At the foot of a breaker pole's insulating push rod, a stud must pass through the contact spring and a cross-piece on the pole's levers, and hold the spring preloaded by an M12 lock nut. Counting down from the spring's upper end, the spring is 66 mm long with a 21 mm bore, its lower seat and the cross-piece, bored 12.5 and 12.2 mm, end at 87 mm, and the nut is 14.4 mm high; upward, the rod's resin begins at 3 mm, is 36 mm thick, and must stay free of metal above 45 mm. The stud carries 1,250 N and the jerk of each opening, must be held against turning both when the rod is screwed on and when the nut is set from below, and 4,500 are needed a year.

The stud pulls on resin at one end and on a nut at the other, and must be held twice with spanners. I turn it from C45.

The cast-in end is 20 mm thick and 38 mm long, up to 41 mm, and knurled against turning. A groove with a root diameter of 14 mm gives the resin a shoulder of 160 mm²: 1,250 N makes 8 MPa there, which leaves room for the opening jerk.

The shank is 12 mm, to pass seat and cross-piece. Its last 20 mm are threaded, from 86 to 106 mm. The nut ends at 101.4 mm and the full thread at 105 mm, where its chamfer begins, so there are 3.6 mm for letting the nut down when the spring travel is set. In the thread, 1,250 N on 84 mm² is 15 MPa.

Flats 10 mm apart, 26 to 40 mm down, hold the stud while the rod is screwed on, before the spring covers them. Below the thread a tip 8 mm long with flats 7 mm apart stays in reach while the nut is set.

CAD program (FreeCAD, mm):

```python
"""Rod stud."""

import FreeCAD as App
import Part
from FreeCAD import Vector
from math import sin, tan

SIDES = (-1, 1)
SEAT_T = 3
STUD_FLATS = 10
STUD_FLAT_Z = (-40, -26)
STUD_TIP_D, STUD_TIP_L, STUD_TIP_FLATS = 9.5, 8, 7
STUD_L = 106
ROD_ANCHOR = (20, 38)


def outline(*corners):
    """A face within corners (u, v) or (u, v, radius)."""
    points = [Vector(corner[0], 0, corner[1]) for corner in corners]
    turns = []
    for i, corner in enumerate(corners):
        point = points[i]
        if len(corner) == 2 or not corner[2]:
            turns.append([point])
            continue
        back = (points[i - 1] - point).normalize()
        on = (points[(i + 1) % len(points)] - point).normalize()
        half = back.getAngle(on) / 2
        run, rise = corner[2] / tan(half), corner[2] / sin(half) - corner[2]
        turns.append([point + back * run, point + (back + on).normalize() * rise, point + on * run])
    edges = []
    for turn, following in zip(turns, turns[1:] + turns[:1]):
        if len(turn) == 3:
            edges.append(Part.Arc(*turn).toShape())
        if (following[0] - turn[-1]).Length > 1e-6:
            edges.append(Part.makeLine(turn[-1], following[0]))
    return Part.Face(Part.Wire(edges))


def rod_anchor(start):
    """The grooved and knurled end of an insert, as it lies in the push rod."""
    crest, root, length = ROD_ANCHOR[0] / 2, ROD_ANCHOR[0] / 2 - 3, ROD_ANCHOR[1]
    corners = (crest, 0, 0), (crest, 10, 0), (root, 13, 1), (root, 17, 1), (crest, 20, 1), (crest, length, 5), (0, length, 0)
    return [(r, start + z, radius) for r, z, radius in corners]


def beside_flats(width, bottom, top):
    """The material to remove on both sides of a pair of flats."""
    depth = 12 - width / 2
    return [Part.makeBox(24, depth, top - bottom, Vector(-12, min(side * width / 2, side * 12), bottom)) for side in SIDES]


def make_rod_stud():
    """z = 0 is the upper end of the contact spring."""
    tip_r, tip_end = STUD_TIP_D / 2, -STUD_L - STUD_TIP_L
    section = outline(
        (0, tip_end),
        (tip_r - 0.5, tip_end),
        (tip_r, tip_end + 0.5),
        (tip_r, -STUD_L),
        (5, -STUD_L),
        (6, -STUD_L + 1),
        (6, SEAT_T),
        *rod_anchor(SEAT_T),
    )
    stud = section.revolve(Vector(0, 0, 0), Vector(0, 0, 1), 360)
    stud = stud.cut(beside_flats(STUD_FLATS, *STUD_FLAT_Z))  # the push rod is tightened here
    stud = stud.cut(beside_flats(STUD_TIP_FLATS, tip_end - 1, -STUD_L - 1))  # and held here while its nut is set, so the bellows of the vacuum interrupter above the rod isn't twisted
    return stud


result = make_rod_stud()
Part.show(result)
```
